The hub joins a mecanum wheel's two side plates to its shaft. Twenty are needed a year.

Datum: the wheel's mid-plane and axis.
- The plates' inner faces lie 36 mm each side. Each plate is 4 mm thick, with a 30.2 mm centre hole, six 5.5 mm holes on a 50 mm circle, and two places for 5 mm dowels on the same circle, midway between holes. The dowels must set both plates to the same angle.
- The shaft is 15 mm, with a 5 × 5 key 32 mm long. It enters from the inner side and ends 5.5 mm past the mid-plane.
- On the inner side the hub meets a spacer ring 38.5 mm from the mid-plane. From the outer side, an M6 screw with a 22 mm washer clamps the hub against it.
- Rollers turn outside a radius of 71 mm.
- Torque peaks at 12 N m, and the wheel carries 350 N. Low mass is wanted.

Key pressure comes first. At 12 N m the key pushes with 12 / 0.0075 = 1,600 N on 27 × 2 mm of flank, or 30 MPa. Aluminium 6061 takes that, so no steel insert is needed.

The hub is turned as a spool. Two flanges, 64 mm across and 12 mm thick, carry the plates. The waist between them is only 32 mm, which saves about 0.3 kg against a plain cylinder. Spigots 30 mm across and 2.5 mm high lead the plates on, with 0.1 mm of play all round, and the inner one meets the spacer ring. The dowels fit closer and centre the plates, so their holes must be placed from the bore.

The 15 mm bore is 45 mm long, 1 mm longer than the shaft reaches, so the end screw clamps the hub and not the shaft. Outside it, a 24 mm recess takes the washer and the screw's head.

The keyway is broached. M5 threads and 8 mm deep dowel holes are made in one jig, which gives both flanges the same angle.

The model, in OpenSCAD:

```openscad
// Hub. About the wheel's middle; its keyed seat is toward -z.

$fn = 96;
eps = 0.01;

LEAD_IN = 0.5;
HUB_L = 72;
HUB_D = 64;
HUB_FLANGE = 12;
HUB_WAIST = 32;
SPIGOT_D = 30;
SPIGOT_H = 2.5;
HUB_BOLT_CIRCLE = 50;
HUB_BOLTS = 6;
HUB_SEAT_L = 45;
HUB_RECESS_D = 24;
HUB_DOWEL_DEPTH = 8;
SHAFT_D = 15;
KEY_W = 5;
KEYWAY_RISE = 2.3;
DOWEL_D = 5;
BOLT_HOLE_D = 5;

end = HUB_L / 2 + SPIGOT_H;

module ring_of(diameter, count, start = 0) {
    for (k = [0 : count - 1])
        rotate([0, 0, start + 360 * k / count])
            translate([diameter / 2, 0, 0])
                children();
}

module body() {
    flange_z = HUB_L / 2 - HUB_FLANGE;
    rotate_extrude()
        polygon([
            // keyed end
            [SHAFT_D / 2 + LEAD_IN, -end],
            [SPIGOT_D / 2 - LEAD_IN, -end],
            [SPIGOT_D / 2, -end + LEAD_IN],
            [SPIGOT_D / 2, -HUB_L / 2],
            // flanges and waist
            [HUB_D / 2 - LEAD_IN, -HUB_L / 2],
            [HUB_D / 2, -HUB_L / 2 + LEAD_IN],
            [HUB_D / 2, -flange_z],
            [HUB_WAIST / 2, -flange_z],
            [HUB_WAIST / 2, flange_z],
            [HUB_D / 2, flange_z],
            [HUB_D / 2, HUB_L / 2 - LEAD_IN],
            [HUB_D / 2 - LEAD_IN, HUB_L / 2],
            // recessed end
            [SPIGOT_D / 2, HUB_L / 2],
            [SPIGOT_D / 2, end - LEAD_IN],
            [SPIGOT_D / 2 - LEAD_IN, end],
            [HUB_RECESS_D / 2 + LEAD_IN, end],
            [HUB_RECESS_D / 2, end - LEAD_IN],
            // recess floor and shaft seat
            [HUB_RECESS_D / 2, -end + HUB_SEAT_L],
            [SHAFT_D / 2, -end + HUB_SEAT_L],
            [SHAFT_D / 2, -end + LEAD_IN]
        ]);
}

module keyway() {
    translate([0, -KEY_W / 2, -end - eps])
        cube([SHAFT_D / 2 + KEYWAY_RISE, KEY_W, HUB_SEAT_L + 2 * eps]);
}

difference() {
    body();
    keyway();

    ring_of(HUB_BOLT_CIRCLE, HUB_BOLTS)
        cylinder(d = BOLT_HOLE_D, h = HUB_L + 2 * eps, center = true);

    for (side = [-1, 1])
        ring_of(HUB_BOLT_CIRCLE, 2, 90)
            translate([0, 0, side * HUB_L / 2])
                cylinder(d = DOWEL_D, h = 2 * HUB_DOWEL_DEPTH, center = true);
}
```
